Here is the backbone of a two-finger robot gripper. z runs from the robot's tool face toward the fingers, y is the opening direction, x is across.

It stands on a disc at z = 6, with M3 screws at x = ±7, y = ±25.5. The motor is 35 mm across and lies from z = 7 to 36, with an M6 screw shaft through a 7.9 mm boss, 2 mm high, on its front and M3 threads at y = ±10. The shaft's 4.5 mm plain end, z = 90 to 96, needs steadying. A 12 mm thick nut travels with its underside between z = 43.7 and 64.9, and its top reaches 89.9.

Four 12 mm thick links swing on 4 mm pins at y = ±35, z = 64 and y = ±20, z = 79, with up to 530 N on a pin. Covers on both sides need M2.5 threads at y, z = ±31, 28; ±38, 55; ±38, 73. A board on one side needs them at ±22, 41 and 0, 77. Make 1,000 a year.

The pins should be held at both ends, and the nut must not turn. One slot does both: 12.2 mm wide, cut from the finger end down to z = 43, in a 24 mm plate of 6061-T6. It leaves two cheeks of 5.9 mm. A pin with 530 N presses on them with 530 / (2 × 5.9 × 4) = 11 MPa, so the cheeks can be this thin. The pin holes are reamed to 3.98 mm through both cheeks in one pass, which keeps the links square.

Below the slot a 7 mm floor carries the motor, with countersunk screws from the slot side so that the nut can come right down. The motor sits in a 43 mm wide gap between two legs. It is thicker than the plate and stands out on both sides. The gap's top corners have radii of only 3 mm, so that the motor seats: its flat face, inside its 0.6 mm chamfer, reaches y = ±16.9. Radii of 6 mm would begin at ±15.5 and stop it 0.17 mm short of the floor; those of 3 mm begin at ±18.5, clear of the motor.

Two more pins, at y = ±4.3 and z = 93, leave 4.6 mm between them for the shaft's end. They also stop the nut. The plate is milled and anodised black.

The model, in CadQuery:

```python
"""Gripper frame."""

import math
import cadquery as cq

PITCH = {2: 0.4, 2.5: 0.45, 3: 0.5, 4: 0.7, 5: 0.8, 6: 1}  # ISO 261 coarse
CLEAR = {2: 2.4, 2.5: 2.9, 3: 3.4, 4: 4.5, 5: 5.5, 6: 6.6}  # ISO 273 medium
SINK = 2.24  # head of an ISO 10642 screw, in diameters
PRESS = 0.02  # comes off the hole for a pin


def polar(radius, angle):
    return radius * math.cos(math.radians(angle)), radius * math.sin(math.radians(angle))


COUPLING_THICK = 6
FRAME_THICK, LINK_THICK, LINK_PLAY = 24, 12, 0.2
PIN_D = 4
OUTER_PIVOT, INNER_PIVOT = (35, 64), (20, 79)
KNUCKLE = 55
FINGER_REACH = 27
OVERTRAVEL = 2
LEVER = 26
LEVER_ANGLE = 20
CROSSHEAD_HEIGHT = 15
GRIP_MOTOR_TOP = 36
GRIP_MOTOR_SCREWS = 20
LEAD_TIP_D = 4.5
FRAME_TOP, STEADY_Z = 98, 93  # two pins steady the screw shaft's plain end and stop the nut, here called the crosshead
COVER_SCREWS = [(side * y, z) for y, z in ((31, 28), (38, 55), (38, 73)) for side in (-1, 1)]
GRIP_BOARD_Z = 59
GRIP_BOARD_HOLES = [(-22, -18), (22, -18), (0, 18)]


def swing(gap):
    """The knuckles' angle from the gripper's axis at this gap between the pads."""
    return math.degrees(math.asin((gap / 2 + FINGER_REACH - OUTER_PIVOT[0]) / KNUCKLE))


def crosshead_z(gap):
    return OUTER_PIVOT[1] + polar(LEVER, swing(gap) - LEVER_ANGLE)[1]


FRAME_FLOOR = math.floor(crosshead_z(-OVERTRAVEL) - CROSSHEAD_HEIGHT / 2)


def tap(body, plane, places, d, depth):
    """Tapped holes into the body from a plane that faces out of it."""
    core = round(d - PITCH[d], 2)  # tap drill
    return (
        body.copyWorkplane(cq.Workplane(plane))
        .pushPoints(places)
        .hole(d, depth)
        .pushPoints(places)
        .hole(core, depth + 3 * PITCH[d])
    )


def rounded(corners):
    """A flat outline through corners (x, y, radius)."""
    points = [corner[:2] for corner in corners]
    outline = cq.Sketch().polygon(points + points[:1])
    for x, y, radius in corners:
        if radius:
            corner = cq.selectors.NearestToPointSelector((x, y, 0))
            outline = outline.reset().vertices(corner).fillet(radius)
    return outline.reset()


FRAME_FEET = [(x, y) for x in (-7, 7) for y in (-25.5, 25.5)]
FRONT = cq.Plane(origin=(FRAME_THICK / 2, 0, 0), xDir=(0, 1, 0), normal=(1, 0, 0))
BACK = cq.Plane(origin=(-FRAME_THICK / 2, 0, 0), xDir=(0, -1, 0), normal=(-1, 0, 0))
UNDERSIDE = cq.Plane(origin=(0, 0, COUPLING_THICK), xDir=(1, 0, 0), normal=(0, 0, -1))

PIVOTS = [(side * y, z) for y, z in (OUTER_PIVOT, INNER_PIVOT) for side in (1, -1)]
STEADIES = [(side * (LEAD_TIP_D + PIN_D + 0.1) / 2, STEADY_Z) for side in (1, -1)]
GRIP_PILLARS = [(y, GRIP_BOARD_Z + z) for y, z in GRIP_BOARD_HOLES]
GRIP_MOTOR_PLACES = [(0, side * GRIP_MOTOR_SCREWS / 2) for side in (1, -1)]


def frame_outline():
    """The 3 mm corners over the motor clear its face, so that it seats on the floor."""
    half = [(21.5, GRIP_MOTOR_TOP, 3), (21.5, COUPLING_THICK, 0.5), (29.5, COUPLING_THICK, 0.5), (42.5, 50, 10), (42.5, 77, 4), (12, FRAME_TOP, 8)]
    return rounded(half + [(-y, z, radius) for y, z, radius in half[::-1]])


frame = cq.Workplane("YZ").placeSketch(frame_outline()).extrude(FRAME_THICK / 2, both=True)
frame = frame.cut(
    cq.Workplane("XY", origin=(0, 0, FRAME_FLOOR))
    .box(LINK_THICK + LINK_PLAY, 100, FRAME_TOP, centered=(True, True, False))
)

# pins
frame = frame.copyWorkplane(cq.Workplane(FRONT)).pushPoints(PIVOTS + STEADIES).hole(PIN_D - PRESS)

# cover screws
for cheek in (FRONT, BACK):
    frame = tap(frame, cheek, COVER_SCREWS, 2.5, 7)

# board pillars
frame = tap(frame, FRONT, GRIP_PILLARS, 2.5, 7)

# lead screw and motor screws
frame = (
    frame.copyWorkplane(cq.Workplane("XY", origin=(0, 0, FRAME_FLOOR)))
    .pushPoints([(0, 0)])
    .hole(8, FRAME_FLOOR - GRIP_MOTOR_TOP)
    .pushPoints(GRIP_MOTOR_PLACES)
    .cskHole(CLEAR[3], 3 * SINK, 90, FRAME_FLOOR - GRIP_MOTOR_TOP)
)

# coupling screws
frame = tap(frame, UNDERSIDE, FRAME_FEET, 3, 7)

result = frame
```
